Design the swinging block of a motor-driven prosthetic knee, 600 a year. It joins the thigh adapter to the knee shaft and is turned through 120 degrees by two rods. Measure from the knee axis, y back and z up. The shaft is 15 mm across, 15.05 where it sits in the block, and turns with the block, between bush flanges 19 mm either side of the midplane. The adapter's flange sits at z = 29 on four M5 screws at x = ±13, y = ±12, with 3 mm dowels at y = ±14. The rods' 8 mm pin lies 30 mm from the axis, 30 degrees ahead of straight down, and turns in the block in two bushes 10 mm outside and 10 long. The rods run from 11.9 to 17.9 mm off the midplane, with eyes of 7.3 mm radius. A fixed tower reaches up to z = −14.5, where it runs from y = −1 to 7. Its front pad, at y = −3.5 and up to z = −19, stops the straight knee; its rear pad, at y = 9 and up to z = −18, stops the bent one. Loads are 6.7 kN from the rods and 2.45 kN from above.

One block has to be hub, crank, adapter seat and both stops, so I mill it from 7075-T6 and anodise it. It is 37.9 mm wide, which leaves 0.05 mm to each bush flange. The shaft is a press fit, as it must turn with the block.

Where the rods swing, the block narrows to a web 23.6 mm wide, cut back to 9 mm round the pin so that the 7.3 mm eyes pass. The web leaves 2.3 mm of metal round the pin's bushes at its thinnest, which is at the rim. Were both sides of the hole as thin as that, the rods' pull would be 6.7 kN / (2 × 2.3 × 23.6) = 62 MPa; they are thicker, so it is less.

The hub's radius is 11 mm, which clears the tower by 3.5. Two flats beside it meet the pads squarely at 0 and 120 degrees, so each pad is pressed over an area and not along an edge. The 8.2 mm roundings between hub and flats come nearest to the tower: at 120 degrees the rear one passes its top edge by 0.4 mm. That is too little, as the rear pad is 2 mm of rubber: once it gives by 0.6 mm, the block strikes that edge, metal on metal. The rods' 6.7 kN, 15 mm from the axis when the knee is bent, make 100 N m; 23 mm below the axis that is 4.4 kN on 7.4 × 37.9 mm of pad, or 16 MPa, under which soft rubber gives more than that. The roundings must come down to 6 mm, which leaves 1.4 mm at the edge, enough even with the pad squeezed flat. Pockets 12 mm deep in the side faces save weight where little load passes.

The model, in build123d:

```python
"""Knee head."""

import math
from typing import NamedTuple
from build123d import *

KNEE_Z = 216
FLEXION = 120
GUARD_THICK = 2
PLATE_Y = 19
PLATE_THICK = 6
PLATE_SCREWS = [(s * 13, t * 12) for t in (-1, 1) for s in (-1, 1)]
DOME_Z = 251
DOME_DOWELS = [(0, -14), (0, 14)]
CRANK = 30
CRANK_START = 30
crank_at = lambda knee: (-CRANK * math.sin(math.radians(CRANK_START + knee)), KNEE_Z - CRANK * math.cos(math.radians(CRANK_START + knee)))
PIN_Y, PIN_Z = crank_at(0)
WEB = 11.8
ROD_EYE = 7.3
CRANK_BUSH = (8, 10, 10)
HEAD_R, HEAD_HALF, HUB_R, HEAD_BACK, HEAD_CHIN = 36.5, 18.95, 11, PLATE_Y, -33.5
HEAD_POCKET, HEAD_POCKET_DEEP, ROD_CLEAR = (13, 32, 140, 215), 12, 9  # radii and angles from +y
KNEE_SHAFT = 15
TIGHT = 0.02
TOWER_Y = (-3, 7)
BUMPER_PROUD = 0.5
FAR = 300


def turned(profile, at=Plane.XY):
    """A solid of revolution from (radius, height) points."""
    return Solid.revolve(Face(Wire.make_polygon([(r, 0, z) for r, z in profile])), 360, Axis.Z).moved(at.location)


PITCH = {2: 0.4, 2.5: 0.45, 3: 0.5, 4: 0.7, 5: 0.8, 6: 1}
CLEARANCE = {2: 2.2, 2.5: 2.7, 3: 3.4, 4: 4.5, 5: 5.5, 6: 6.6}


class Bore(NamedTuple):
    """A hole from at along way. kind: "tap", "ream", "drill", or "sink" (countersunk for a screw of size d)."""
    kind: str
    d: float
    at: tuple
    way: tuple
    deep: float
    through: bool = False

    @property
    def drill(self):
        return {"tap": self.d - PITCH.get(self.d, 0), "ream": round(self.d) - (0.2 if self.d < 13 else 0.5), "drill": self.d, "sink": CLEARANCE.get(self.d)}[self.kind]

    @property
    def drilled(self):
        """Depth of the drill's full diameter."""
        return self.deep + (0 if self.through else {"tap": 1.6 * PITCH.get(self.d, 0), "ream": 0.6}.get(self.kind, 0))

    @property
    def mouth(self):
        """Diameter of the countersink or the lead-in."""
        return {"sink": 2.24 * self.d, "ream": round(self.d) + 0.6}.get(self.kind, 0)

    def cutter(self):
        r, core = (self.drill if self.kind == "sink" else self.d) / 2, self.drill / 2
        top = [(self.mouth / 2, 0), (r, self.mouth / 2 - r)] if self.mouth else [(r, 0)]
        end = [(0, self.deep)] if self.through else [*([(core, self.deep), (core, self.drilled)] if core < r else []), (0, self.drilled + core / math.tan(math.radians(70)))]
        return turned([(0, 0), *top, (r, self.deep), *end], Plane(self.at, z_dir=self.way))


def drill(holes):
    add([hole.cutter() for hole in holes], mode=Mode.SUBTRACT)


def seat(d, deep, at, way, lip=0, beyond=0):
    """A bearing seat with its lead-in; a hole of diameter lip goes on for beyond."""
    rest = [(lip / 2, deep), (lip / 2, deep + beyond), (0, deep + beyond)] if lip else [(0, deep)]
    return turned([(0, 0), (d / 2 + 0.3, 0), (d / 2, 0.3), (d / 2, deep), *rest], Plane(at, z_dir=way))


def band(*circles):
    """The outline stretched round circles (x, y, radius), given anticlockwise."""
    runs = []
    for (x0, y0, r0), (x1, y1, r1) in zip(circles, [*circles[1:], circles[0]]):
        a = math.atan2(y1 - y0, x1 - x0) - math.acos((r0 - r1) / math.hypot(x1 - x0, y1 - y0))
        runs.append(((x0 + r0 * math.cos(a), y0 + r0 * math.sin(a), 0), (x1 + r1 * math.cos(a), y1 + r1 * math.sin(a), 0)))
    arcs = [Edge.make_tangent_arc(b, Vector(b) - Vector(a), c) for (a, b), (c, _) in zip(runs, [*runs[1:], runs[0]])]
    return Face(Wire([edge for run, arc in zip(runs, arcs) for edge in (Edge.make_line(*run), arc)]))


def corners(sketch, *points):
    """The sketch's corners nearest to these points."""
    return [sketch.vertices().sort_by_distance((*p, 0))[0] for p in points]


HEAD_TOP = DOME_Z - PLATE_THICK - KNEE_Z
HEAD_PIN = (PIN_Y, PIN_Z - KNEE_Z)
HEAD_HOLES = [*(Bore("tap", 5, (x, y, HEAD_TOP), (0, 0, -1), *((13.2, True) if y > 0 else (11.2, False))) for x, y in PLATE_SCREWS),
              *(Bore("ream", 3 - TIGHT, (x, y, HEAD_TOP), (0, 0, -1), 6.5) for x, y in DOME_DOWELS)]

stop_y, bend = TOWER_Y[0] - BUMPER_PROUD, math.radians(FLEXION)
on_flexion_stop = lambda y: (y, (TOWER_Y[1] + GUARD_THICK - y * math.cos(bend)) / math.sin(bend))
on_drum = lambda a, r=HEAD_R: (r * math.cos(math.radians(a)), r * math.sin(math.radians(a)))
with BuildPart() as head:
    with BuildSketch(Plane.YZ) as outline:
        Polygon((-FAR, HEAD_CHIN), (stop_y, HEAD_CHIN), (stop_y, 0), on_flexion_stop(0), on_flexion_stop(HEAD_BACK), (HEAD_BACK, HEAD_TOP), (-FAR, HEAD_TOP), align=None)
        add(band((0, 0, HEAD_R), (*HEAD_PIN, ROD_EYE)), mode=Mode.INTERSECT)
        Circle(HUB_R)
        fillet(corners(outline, (stop_y, -HUB_R), on_flexion_stop(1)), 8.2)
        fillet(corners(outline, (stop_y, HEAD_CHIN), on_flexion_stop(HEAD_BACK)), 1)
    extrude(amount=HEAD_HALF, both=True)
    with BuildSketch(Plane.YZ.offset(WEB)) as relief:  # room for the rod from straight to fully bent
        with Locations(Rot(0, 0, FLEXION - 90) * Pos(0, -ROD_CLEAR)):
            Rectangle(100, 40, align=(Align.CENTER, Align.MAX))
        with Locations(HEAD_PIN):
            Circle(ROD_CLEAR)
    side = [extrude(amount=HEAD_HALF, mode=Mode.PRIVATE)]
    with BuildSketch(Plane.YZ.offset(HEAD_HALF)) as pocket:
        inner, outer, first, last = HEAD_POCKET
        Polygon((0, 0), on_drum(first, 50), on_drum(last, 50), align=None)
        Circle(outer, mode=Mode.INTERSECT)
        Circle(inner, mode=Mode.SUBTRACT)
        fillet(pocket.vertices(), 5.5)
    side.append(extrude(amount=-HEAD_POCKET_DEEP, mode=Mode.PRIVATE))
    add([*side, *(cut.mirror(Plane.YZ) for cut in side)], mode=Mode.SUBTRACT)
    for d, half, (y, z) in ((KNEE_SHAFT, HEAD_HALF, (0, 0)), (CRANK_BUSH[1], WEB, HEAD_PIN)):
        add([seat(d, 2 * half, (s * half, y, z), (-s, 0, 0)) for s in (-1, 1)], mode=Mode.SUBTRACT)
    drill(HEAD_HOLES)

result = head.part
```
